One leg on each side joins a drone's body to its landing skid. It leans 25° from upright.

- Top: a clamping socket with a 15 mm bore grips the last 18 mm and ends in a shoulder. A 2.5 mm bolt crosses the bore 4 mm from that shoulder, parallel to the skid.
- Foot: a clamp with a 15 mm seat, also ending in a shoulder. Two 3.4 mm pegs point inward from opposite sides, 4.5 mm from the shoulder and square to the bolt. They reach 1.3 mm into the seat.
- The two shoulders are 156 mm apart. The skid's axis lies 11.5 mm beyond the lower one.
- Load: 22 N vertically at the skid.
- A thin wire may run inside.
- Low mass and cost; 2,000 a year.

A stock tube does the whole job: 15 mm outside, 1 mm wall, sawn to 156 mm. The worst bending is at the socket's mouth, 149.5 mm from the skid along the leg: 22 × 149.5 × sin 25° = 1,390 N·mm. The section modulus is 144 mm³, so the stress is about 10 MPa, well within phenolic laminate. The tube is cheap and leaves a 13 mm bore for the wire.

The 1.3 mm pegs pass right through the 1 mm wall and lock the leg. Their holes are 3.6 mm, for 0.2 mm of play.

The bolt's hole is 2.7 mm, square to the peg holes. Each hole is drilled in a jig that stops on the nearer end, because each end seats on its own shoulder. A small error in sawn length then doesn't shift either hole.

The part in FreeCAD (millimetres):

```python
"""Leg."""

import FreeCAD as App
import Part
from FreeCAD import Vector

M25_CLEAR = 2.7
LEG_D = 15
LEG_LENGTH = 156
TUBE_WALL = 1
SOCKET_STOP = 5
CROSS_DEPTH, CROSS_HOLE = 9, M25_CLEAR  # an M2.5 bolt through socket and leg shuts the slit, sets the skid's heading and keeps the leg in; the leg's hole is placed from its top end
TEE_STOP = 11.5
KEY_Y = 16
KEY_HOLE = 3.6


def tube(d, length):
    outer = Part.makeCylinder(d / 2, length)
    inner = Part.makeCylinder(d / 2 - TUBE_WALL, length)
    return outer.cut(inner)


blank = tube(LEG_D, LEG_LENGTH)
key_hole = Part.makeCylinder(
    KEY_HOLE / 2, 2 * LEG_D, Vector(-LEG_D, 0, KEY_Y - TEE_STOP), Vector(1, 0, 0)
)
cross_hole = Part.makeCylinder(
    CROSS_HOLE / 2, 2 * LEG_D, Vector(0, -LEG_D, LEG_LENGTH + SOCKET_STOP - CROSS_DEPTH), Vector(0, 1, 0)
)
leg = blank.cut(key_hole).cut(cross_hole)

result = leg
Part.show(result)
```
